This board plugs into a school robot's controller from above and gives it ten sockets for module cords, one of them facing forward. Bare board only; 2,000 a year.

Positions are (along, across) in mm from the rear right corner of the Uno outline, 68.58 x 53.34, which it must keep.

Pin rows down to the controller, 2.54 pitch, centred: 10 pins (30.23, 50.8), 8 pins (54.61, 50.8), 8 pins (36.83, 2.54), 6 pins (57.15, 2.54). Their soldered joints, clipped to 0.5 high, may lie under a jack, which stands 0.7 off the board from 1 to 12 deep.

Each 4P4C jack is 11 wide and 18 deep. Looking in at its mouth: two 2.5 holes for its pegs at 6 deep, ±3.7; four 0.9 holes for its pins, centred, 1.27 apart across, from the left by turns 13.5 and 16.04 deep.

It also needs two 2-pole terminals, 10 wide and 7.6 deep, reached from the rear, two push buttons, two 3-pin selectors and one 4-pin header. The terminals take 1.3 holes, 5 apart and 4 deep from the mouth; the buttons 1 mm holes, 6.5 apart; the selectors and the header 1 mm holes at 2.54 pitch.

Ten jacks on a fixed outline decide the layout. Jacks 18 mm deep along both long edges leave 17.3 mm between the rows, enough for the 11 mm front jack on the centreline.

At 11.5 mm pitch neighbouring jacks stand 0.5 mm apart. Five go on the left. The right row stops at four, which frees the rear right corner for the two terminals and the four-pin header. The buttons and selectors share the rest of the rear edge.

The long pin rows run 2.54 mm inside the edges, nearly all under the jacks. Their 1 mm holes end 3.04 mm from the edge, and the jack pegs' holes begin at 4.75 mm, so 1.7 mm of board remains between them.

The board is 1.6 mm FR4, etched, drilled and routed. It has no screw holes, because the 32 pins hold it.

The model, in FreeCAD:

```python
"""Jack board.

x runs to the right, y forward, z up from the underside. The origin lies on the centreline, 36.7 ahead of the rear edge,
so the rear right corner, from which the brief measures, is at (26.67, -36.7).
"""

import FreeCAD as App
import Part
from FreeCAD import Vector

SIDES = (-1, 1)
BOARD_T = 1.6
PITCH = 2.54
JACK_PINS = [((k - 1.5) * 1.27, 13.5 + k % 2 * PITCH, 0.9) for k in range(4)]
JACK_PEGS = [(i * 3.7, 6, 2.5) for i in SIDES]
TERMINAL_PITCH = 5
TERMINAL_W = 10
TERMINAL_PIN_Y = 4
TERMINAL_PINS = [(i * TERMINAL_PITCH / 2, TERMINAL_PIN_Y, 1.3) for i in SIDES]
BUTTON_PINS = [(i * 3.25, 0, 1) for i in SIDES]


def seat(x, y, turn=0):
    """A part's place on the upper face of its board."""
    return App.Placement(Vector(x, y, BOARD_T), App.Rotation(Vector(0, 0, 1), turn))


def row_pins(count, rows=1):
    return [((k - (count - 1) / 2) * PITCH, (r - (rows - 1) / 2) * PITCH, 1) for k in range(count) for r in range(rows)]


def holes_of(seats, pins):
    """(x, y, drill) on the board for the pins of parts at those seats."""
    holes = []
    for place in seats:
        for x, y, drill in pins:
            p = place.multVec(Vector(x, y, 0))
            holes.append((p.x, p.y, drill))
    return holes


UNO_W, UNO_L, UNO_REAR = 53.34, 68.58, -36.7


def uno(along, across):
    """A point of the Uno layout, measured from its rear right corner."""
    return UNO_W / 2 - across, UNO_REAR + along


UNO_NOSE = [uno(66.04, 0), uno(66.04, 2.54), uno(UNO_L, 5.08), uno(UNO_L, 37.85), uno(66.04, 40.39), uno(66.04, 51.82), uno(64.52, UNO_W)]
UNO_OUTLINE = [uno(0, UNO_W), uno(0, 0), *UNO_NOSE]
STRIPS = {"Green": (10, uno(30.23, 50.8)), "Yellow": (8, uno(54.61, 50.8)), "Red": (8, uno(36.83, 2.54)), "Blue": (6, uno(57.15, 2.54))}
STACK_TURN = App.Rotation(Vector(0, 0, 1), 90) * App.Rotation(Vector(1, 0, 0), 180)
STACK_SEATS = {colour: App.Placement(Vector(*at, 0), STACK_TURN) for colour, (_, at) in STRIPS.items()}
JACK_PITCH, FIRST_JACK_Y = 11.5, 20.75
LEFT_JACKS = [seat(-UNO_W / 2, FIRST_JACK_Y - k * JACK_PITCH, -90) for k in range(5)]
RIGHT_JACKS = [seat(UNO_W / 2, FIRST_JACK_Y - k * JACK_PITCH, 90) for k in range(4)]
STACK_JACKS = [*LEFT_JACKS, *RIGHT_JACKS, seat(0, UNO_REAR + UNO_L, 180)]
BLUE_TERMINALS = [seat(10 + k * (TERMINAL_W + 0.1), UNO_REAR + 0.3) for k in range(2)]
STACK_BUTTONS = [seat(-19.5, -34), seat(-9, -34)]
SELECT_SEATS = [seat(2.9 - k * 3, -32, 90) for k in range(2)]
BUS_SEAT = seat(16.2, -24)
PIN_HOLES = (
    [h for colour, (count, _) in STRIPS.items() for h in holes_of([STACK_SEATS[colour]], row_pins(count))]
    + holes_of(STACK_JACKS, JACK_PINS + JACK_PEGS) + holes_of(BLUE_TERMINALS, TERMINAL_PINS)
    + holes_of(STACK_BUTTONS, BUTTON_PINS) + holes_of(SELECT_SEATS, row_pins(3)) + holes_of([BUS_SEAT], row_pins(4))
)


def drill(shape, holes):
    """Takes round holes (x, y, diameter) out of a board."""
    return shape.cut([Part.makeCylinder(d / 2, BOARD_T + 2, Vector(x, y, -1)) for x, y, d in holes])


outline = Part.makePolygon([Vector(x, y, 0) for x, y in [*UNO_OUTLINE, UNO_OUTLINE[0]]])
board = Part.Face(outline).extrude(Vector(0, 0, BOARD_T))
board = drill(board, PIN_HOLES)

result = board
Part.show(result)
```
